- Buoyancy around the battery tube of an underwater vehicle that dives to 300 m (30 bar). Three in a row fill a space 153 mm long, so 120 are needed a year.
- Heights are from the vehicle's underside, widths from its centre plane.
- Battery tube: 88.9 mm across, axis at height 73 mm. The float is slid on from the end before the tube is fitted.
- Below: a flat plate, top at 24 mm. Above: cradles that come down to 124.7 mm.
- A tether lug's two rails run lengthwise above the tube, centred at ±39 mm and up to 18 mm wide. Their underside is at 117.3 mm, with screw heads 2.75 mm deep below it.
- A gripper housing, 37 mm across, lies alongside with its axis at 87 mm and height 46 mm.
- Each float should lift at least 0.2 kg in fresh water.

The float should fill whatever its neighbours leave. It is rigid closed-cell foam of 250 kg/m³, which crushes only above 50 bar, routed as a flat slab and painted.

The block spans 136 mm, 0.5 mm short of the gripper housing, and runs from height 24 to 124 mm. Three slabs of 50.7 mm take 152.1 of the 153 mm. The hole is 89.7 mm, so 0.4 mm of play all round lets the slab slide along the tube. The thinnest foam, under the tube, is 4.1 mm.

Two channels, 28 mm wide and 10 mm deep, take the lug's rails and clear their screw heads by 0.5 mm. Their 5.7 mm corner radii keep about 5 mm of foam between channel and tube.

About 6,740 mm² of section makes 0.34 litres. Less its own 85 g, that lifts 0.26 kg.

The part in CadQuery (millimetres):

```python
"""Waist float."""

import cadquery as cq

PLATE_T = 12
BOTTOM_Z = 12
BOTTOM_TOP = BOTTOM_Z + PLATE_T
LUG_TOP = 130
LUG_X = 39
BATTERY_Z = 73
BATTERY_OUTSIDE = 88.9
FOAM_PLAY = 0.4
WAIST_HALF = 68
WAIST_TOP = 124
WAIST_T = 50.7
LUG_CHANNEL = (28, 16.4, 5.7)


def float_slice(half_width, bottom, top, radius, tube_z, tube_outside, thickness):
    """Foam round a tube, with channels for the tether lug's rails and screws."""
    foam = (
        cq.Workplane("XY", origin=(0, (bottom + top) / 2, 0))
        .box(2 * half_width, top - bottom, thickness, centered=(True, True, False))
        .edges("|Z")
        .fillet(radius)
    )
    tube = (
        cq.Workplane("XY", origin=(0, tube_z, 0))
        .circle(tube_outside / 2 + FOAM_PLAY)
        .extrude(thickness)
    )
    width, height, corner = LUG_CHANNEL
    channel = (
        cq.Workplane("XY", origin=(LUG_X, LUG_TOP + FOAM_PLAY - height / 2, 0))
        .box(width, height, thickness, centered=(True, True, False))
        .edges("|Z")
        .fillet(corner)
    )
    return foam.cut(tube).cut(channel).cut(channel.mirror("YZ"))


def make_waist_float():
    """Slides on the battery tube, between the gripper's clamp and the stern saddle. Its y is the vehicle's height."""
    return float_slice(WAIST_HALF, BOTTOM_TOP, WAIST_TOP, 3, BATTERY_Z, BATTERY_OUTSIDE, WAIST_T)


result = make_waist_float()
```
